Please design the floor, left side and top of a drive cage; the flat right wall, inner face x=179, is a separate part with flanges below the floor (z=13 to 14) and under the top (z=148.6 to 149.6). 3,000 a year. Origin: case's front left lower corner, y back. The case's front wall ends at y=14. The drives weigh 2.25 kg and need air.

- Optical drive: 146 wide, z 17 to 58.3, M3 in its left side at (y,z) (62.4,38.9), (141.6,27).
- Three disks: 101.6 wide, 26.1 high, bottoms z 63.5/94/122.2; 6-32 threads at y 67.9/169.5, 6.35 up.
- Two front covers, 101.6 wide: M3 at y=24, z 76.55/107.05.
- Play between walls: 0.3.
- Below, 14 mm wide tongues at x 80/135 slope up rearward at 45 degrees. The cage drops over them 11 mm behind its place, then slides forward; their undersides cross z=15 at y 72.5/132.5.
- Screw ends at y 47.5/140.5, z=13, reach in to x=175.
- The right wall has a 3.4 mm hole in its top flange at (171,156).
- Lamp leads cross the case at y 29 to 35, from z=159 up. The cage comes in from the right, 10 mm above its place and 16 mm behind it.

The two drive widths differ by 44.4 mm, so the left side is stepped: one wall at x = 31.7 for the optical drive, a ledge at z = 61, and a second wall at x = 76.1 for the disks. With 1 mm sheet each bay is then 0.3 mm wider than its drives. Floor, walls, ledge and top are one strip of DX51D zinc-coated steel, laser cut and folded. It is spot welded to the right wall's flanges.

Four floor windows, 16 x 14 mm, pass over the tongues. Their rear edges stop at y = 72.5 and 132.5, where they wedge under the slopes.

For air, the floor has three openings of 120 x 28 mm and the disk wall one of 76 x 70 mm, placed between the screw holes. Holes are 4 mm for 6-32 screws and 3.4 mm for M3. Two notches in the floor's right edge clear the screw ends. The upper front corner is cut away, because the raised top, at z = 160.6, would catch the lamp leads.

The part in FreeCAD (millimetres):

```python
"""Cage body. Floor, stepped left wall and top."""

import math
import FreeCAD as App
import Part
from FreeCAD import Vector

T, SHELL_T, R = 1, 1.2, 1  # thicknesses, inside radius
BEND = T + R
CLEAR = 3.4
UNC = 3.5
CAGE_X, CAGE_Y, CAGE_Z, CAGE_STEP, CAGE_NOTCH = 180, (16, 189), (14, 150.6), 61, (60, 117)
BAY_X, BAY_PLAY = CAGE_X - T, 0.3  # the cage is welded round a gauge, which sets this play
ODD_W = 146
ODD_Y = 15
ODD_Z = 17
ODD_HOLES = [(47.4, 21.9), (126.6, 10), (47.4, 10), (126.6, 21.9)]  # SFF-8551
DISK_W = 101.6
DISK_H = 26.1
DISK_Y = 51
DISK_Z = (63.5, 94, 122.2)
DISK_HOLES = [(16.9, 6.35), (118.5, 6.35), (76.9, 6.35), (91, 9.2)]
ODD_WALL, DISK_WALL = BAY_X - ODD_W - BAY_PLAY - T, BAY_X - DISK_W - BAY_PLAY - T
BAY_SCREW_Y = 24
TOP_HOLE = (171, 156)
FOOT_Y = (47.5, 140.5)
DAMPER_LOW = 5
PLATE_Z = SHELL_T + DAMPER_LOW
HOOK_PITCH = 60
HOOK_W = 14
HOOK_L = 23
HOOK_WINDOW = 14
HOOKS = [(x, y) for x in (80, 135) for y in (75, 75 + HOOK_PITCH)]

# screw places on the left walls, as (y, z)
ODD_LEFT = [(ODD_Y + y, ODD_Z + z) for y, z in ODD_HOLES[:2]]
DISK_LEFT = [(DISK_Y + y, z + up) for z in DISK_Z for y, up in DISK_HOLES[:2]]
BAY_LEFT = [(BAY_SCREW_Y, z + DISK_H / 2) for z in DISK_Z[:2]]


def around(middle, size):
    return middle - size / 2, middle + size / 2


def block(x, y, z):
    """A plate or a notch between limits."""
    return Part.makeBox(x[1] - x[0], y[1] - y[0], z[1] - z[0], Vector(x[0], y[0], z[0]))


def air_window(x, y, z):
    """A block of sheet thickness with its corners rounded."""
    window = block(x, y, z)
    return window.makeFillet(5, [e for e in window.Edges if abs(e.Length - T) < 1e-6])


floor, top = CAGE_Z
wedge = floor + T / 2 - PLATE_Z + T / math.sqrt(2) - HOOK_L / 2

# bent sheet: outer face, then back along the inner face
face = [
    (CAGE_X - BEND, top),
    (DISK_WALL, top),
    (DISK_WALL, CAGE_STEP),
    (ODD_WALL, CAGE_STEP),
    (ODD_WALL, floor),
    (CAGE_X - BEND - 1, floor),
]
back = [
    (CAGE_X - BEND, top - T),
    (DISK_WALL + T, top - T),
    (DISK_WALL + T, CAGE_STEP - T),
    (ODD_WALL + T, CAGE_STEP - T),
    (ODD_WALL + T, floor + T),
    (CAGE_X - BEND - 1, floor + T),
]
outline = [Vector(x, CAGE_Y[0], z) for x, z in face + back[::-1]]
cage = Part.Face(Part.makePolygon(outline + outline[:1])).extrude(Vector(0, CAGE_Y[1] - CAGE_Y[0], 0))
inside = [back[1], face[2], back[3], back[4]]
outside = [face[1], back[2], face[3], face[4]]
for corners, radius in ((inside, R), (outside, BEND)):
    middles = [Vector(x, sum(CAGE_Y) / 2, z) for x, z in corners]
    edges = [e for e in cage.Edges if any(e.CenterOfMass.distanceToPoint(m) < 1e-3 for m in middles)]
    cage = cage.makeFillet(radius, edges)

cage = cage.cut(block((DISK_WALL, CAGE_X), (CAGE_Y[0], CAGE_NOTCH[0]), (CAGE_NOTCH[1], top)))
for x, y in HOOKS:  # each window's rear edge wedges under the slope of a tongue
    cage = cage.cut(block(around(x, HOOK_W + 2), (y + wedge - HOOK_WINDOW, y + wedge), (floor, floor + T)))
for y in FOOT_Y:
    cage = cage.cut(block((CAGE_X - 7, CAGE_X), around(y, 8), (floor, floor + T)))  # room for the screws

# air windows
for y in (98 - HOOK_PITCH, 98, 98 + HOOK_PITCH):
    cage = cage.cut(air_window(around(105, 120), around(y, 28), (floor, floor + T)))
cage = cage.cut(air_window((DISK_WALL, DISK_WALL + T), around(119, 76), around(106, 70)))

# screw holes
for wall, points, d in (
    (DISK_WALL, DISK_LEFT, UNC + 0.5),
    (ODD_WALL, ODD_LEFT, CLEAR),
    (DISK_WALL, BAY_LEFT, CLEAR),
):
    for y, z in points:
        cage = cage.cut(Part.makeCylinder(d / 2, T, Vector(wall, y, z), Vector(1, 0, 0)))
cage = cage.cut(Part.makeCylinder(CLEAR / 2, T, Vector(*TOP_HOLE, top - T)))

result = cage
Part.show(result)
```
